Two pinions on a grab's rotator sit behind a folded guard that is open below. Close that opening against thrown rubble. The piece comes off with the guard, forwards. 80 a year, outdoors.

Datum: the rotator axis, x forward. The guard is 6 mm sheet. Its outer face is flat at x = 478, turns on 14 mm radii about (464, ±116), and runs back to hollow 8 mm bends about (294, ±224). From there flanges lie on the housing's posts, whose faces are at x = 280, and end at y = ±258. The posts are 20 mm thick and begin at y = ±208; between them the housing is open to the guard.

A ring seat 624 mm across turns about the axis at this level. The pinions are 132 mm across, at (373, ±79). The turning frame passes 40 mm below the guard's lower edge. There is no load but knocks from stones.

With 40 mm below the guard, a flat plate can lie under its edge instead of being fitted inside it. I cut it from 6 mm S235, the guard's own thickness, which welds easily and needs no folding.

The outline follows the guard 3 mm outside its face. That ledge takes a fillet weld from outside, and the guard can be set on the plate without exact fitting. At the posts the rear edge is straight, in line with their faces.

The turning ring seat needs a hollow. An arc of 320 mm radius leaves 8 mm between plate and seat, so larger stones stay out along it. With a rear edge straight across, the arc ends at y = ±155, but the posts begin only at y = ±208: a 30 mm stone can rise through each corner between plate, seat and post. So the plate runs on rearward between the posts, along the same arc out to y = ±205, which is 3 mm short of each post. What remains is the housing's own gap, 21 mm between the seat and the posts' rear corners. The arc opens toward the rear, so the guard and its floor still slide off forwards past the seat. On the centre line 161 mm of plate remains. It covers both pinions from below, but for the 5 mm nearest the ring seat.

CAD program (CadQuery, mm):

```python
"""Guard floor."""

import math
import cadquery as cq

SEAT_OD = 624
POST_X = 260
POST_IN = 208
POST_PLAY = 3
WALL_T = 20
GUARD_FRONT = 478
GUARD_CORNER = 116
GUARD_FOOT = 224
GUARD_HALF = 258
GUARD_T = 6
GUARD_R = 8
GUARD_LIP = 3


def sin(degrees):
    return math.sin(math.radians(degrees))


def cos(degrees):
    return math.cos(math.radians(degrees))


def tangent_way(a, ra, b, rb):
    """The direction of the tangent from one circle to the next."""
    dx, dy = b[0] - a[0], b[1] - a[1]
    return math.degrees(math.atan2(dy, dx) + math.asin((ra - rb) / math.hypot(dx, dy)))


POST_FACE = POST_X + WALL_T
REAR = [(POST_FACE, GUARD_HALF), (POST_FACE, POST_IN - POST_PLAY), (POST_X - WALL_T, POST_IN - POST_PLAY)]  # it runs on between the posts, into the seat's hollow
GUARD_BENDS = [(GUARD_FRONT - GUARD_R - GUARD_T, GUARD_CORNER), (POST_FACE + GUARD_T + GUARD_R, GUARD_FOOT)]  # their centres

(cx, cy), (fx, fy) = GUARD_BENDS
x, corner, foot = POST_FACE + GUARD_T + GUARD_LIP, GUARD_R + GUARD_T + GUARD_LIP, -GUARD_R + GUARD_LIP

# the ends of the slanting side, between the two bends
way = tangent_way((cx, cy), corner, (fx, fy), foot) - 90
sx, sy = cx + corner * cos(way), cy + corner * sin(way)
ex, ey = fx + foot * cos(way), fy + foot * sin(way)

plate = (
    cq.Workplane("XY")
    .moveTo(x, -GUARD_HALF)
    .lineTo(x, -fy)
    .tangentArcPoint((ex, -ey), relative=False)
    .lineTo(sx, -sy)
    .tangentArcPoint((cx + corner, -cy), relative=False)
    .lineTo(cx + corner, cy)
    .tangentArcPoint((sx, sy), relative=False)
    .lineTo(ex, ey)
    .tangentArcPoint((x, fy), relative=False)
    .lineTo(x, GUARD_HALF)
)
for px, py in REAR + [(px, -py) for px, py in REAR[::-1]]:
    plate = plate.lineTo(px, py)

seat = cq.Workplane("XY").circle(SEAT_OD / 2 + 8).extrude(GUARD_T)

result = plate.close().extrude(GUARD_T).cut(seat)
```
